A slotless motor with 18 poles needs a soft-iron return path round its fixed winding, built as a stack of equal sheets that covers rotor magnets 28 mm long with about 1 mm to spare at each end; a stage takes 60 sheets, so 18,000 are needed a year. Measured from the motor's axis, the stack is bonded into an aluminium bore of 180 mm diameter, the insulated winding inside it measures 155.9 mm across, both glue lines are 0.05 mm, and the tips of two opposite M4 set screws reach in to a radius of 89 mm. The field alternates at 60 Hz at top speed, half a pole's flux is about 5 mWb per metre of stack, and the iron must not draw the rotor towards any position.

Sixty sheets in a 30 mm stack make each one 0.5 mm thick. That is the gauge of M400-50A, and it is thin enough for 60 Hz.

The bore is a plain 156 mm circle, because teeth would pull on the magnets. The rim is 179.9 mm, which leaves the glue line in the housing.

The ring is 11.95 mm wide, and 11 mm at the two notches. There it carries 5 / 11 = 0.45 T, far from saturation. The notches are 4.6 mm wide with their floor at radius 89, so an M4 screw enters with 0.3 mm a side and keys the stack.

At 18,000 a year a stamping die pays. It cuts the notches first, then bore and rim in one stroke, which keeps those two concentric. The strip comes with bonding varnish, so the stack needs no rivets or welds to short the sheets.

CAD program (build123d, mm):

```python
"""Lamination."""

from build123d import *

GLUE_LINE = 0.05
STATOR_D = 180
LAMINATION_T = 0.5
YOKE_ID = 156
NOTCH_W = 4.6  # the set screws key the stack in these
NOTCH_R = 89  # floor of the notch
NOTCH_CORNER = 0.4

with BuildPart() as lamination:
    with BuildSketch():
        Circle(STATOR_D / 2 - GLUE_LINE)
        Circle(YOKE_ID / 2, mode=Mode.SUBTRACT)
        with PolarLocations(NOTCH_R, 2, 90):
            RectangleRounded(NOTCH_W, NOTCH_W, NOTCH_CORNER, align=(Align.MIN, Align.CENTER), mode=Mode.SUBTRACT)
    extrude(amount=LAMINATION_T)

result = lamination.part
```
